A narrow-view light meter looks out through a long tube. When it scans low sky, the sun stands above its line of sight and shines into the tube's mouth. This part shades the mouth.

- Tube: aluminium, 30 mm outside, open at the front. Datum: its mouth, on the axis.
- When the sun is 50° or more above the line of sight, no direct light may reach the mouth.
- The instrument's own view has a radius of 7 mm at the mouth and must stay free.
- It may reach 40 mm ahead of the mouth.
- It must be removable and set to any angle, without marking or piercing the tube.
- Rain must not collect in it when the tube looks upward at a slant.
- Outdoors, with wind to 25 m/s.
- Its inside must not reflect light down the tube.
- 30 a year.

Only the upper side has to shade, so the hood is a sleeve cut away in a curve toward the underside. It is 44 mm long on top. With 16 mm of that on the tube, it reaches 28 mm past the mouth: light steeper than atan(30/28) = 47° from above misses the opening. Underneath, the inner edge drops to about 4 mm ahead of the mouth, where the clamp's slit lets water run out.

The bore is 30 mm all the way, far outside the view's 7 mm radius. A 2 mm wall lets the sleeve close under its clamp.

A 1.5 mm slit runs through the low side between two lugs, 9 mm high, and an M3 screw draws them together. The tube stays whole, and the hood can be turned until the cut faces down. The lugs sit on the short side, where they cast no shadow.

It is milled from 6061-T6 in three set-ups and anodised black, inside as well.

CAD program (build123d, mm):

```python
"""Collimator hood. z = 0 is its rear end, 16 mm behind the tube's mouth; z points ahead, x to the underside."""

from build123d import *

CLEAR = {2: 2.4, 2.5: 2.9, 3: 3.4, 4: 4.5, 5: 5.5}
SINK = {3: 6.2, 4: 8, 5: 9.5}  # counterbores
TUBE_D = 30
HOOD = (TUBE_D, 34, 44)
LUG_L, LUG_W, LUG_H, LUG_FILLET, HOOD_SLIT = 8, 9, 9, 6.5, 1.5
DOWN = (Align.CENTER, Align.CENTER, Align.MAX)


def drill(places, d, depth):
    with Locations(*places):
        Cylinder(d / 2, depth, align=DOWN, mode=Mode.SUBTRACT)


def hood_slant(size):
    """Top, middle and foot of the arc that opens a hood toward the underside."""
    _, d, length = size
    return (-0.2 * d, length), (0.25 * d, 0.72 * length), (d / 2, LUG_H + 5)


def hood_plan(size):
    with BuildSketch() as plan:
        Circle(size[1] / 2)
        Rectangle(size[1] / 2 + LUG_L, LUG_W, align=(Align.MIN, Align.CENTER))
        fillet(plan.vertices().filter_by(lambda v: 0 < v.X < size[1] / 2), LUG_FILLET)
    return plan.sketch


def hood_bolt(size):
    return Pos(size[1] / 2 + LUG_L - 3.5, -LUG_W / 2, LUG_H / 2) * Rot(90, 0, 0)


size = HOOD

bore, d, length = size
top, middle, foot = hood_slant(size)
with BuildPart() as part:
    with BuildSketch():
        add(hood_plan(size))
        Circle(bore / 2, mode=Mode.SUBTRACT)
        Rectangle(d, HOOD_SLIT, align=(Align.MIN, Align.CENTER), mode=Mode.SUBTRACT)
    extrude(amount=length)
    with BuildSketch(Plane.XZ):
        with BuildLine():
            ThreePointArc(top, middle, foot)
            Polyline(foot, (d / 2, LUG_H), (d, LUG_H), (d, length), top)
        make_face()
    extrude(amount=d, both=True, mode=Mode.SUBTRACT)
    drill([hood_bolt(size)], CLEAR[3], LUG_W / 2)
    drill([hood_bolt(size) * Pos(0, 0, 2)], SINK[3], 2)
    drill([hood_bolt(size)], 3, LUG_W + 2)

result = part.part
```
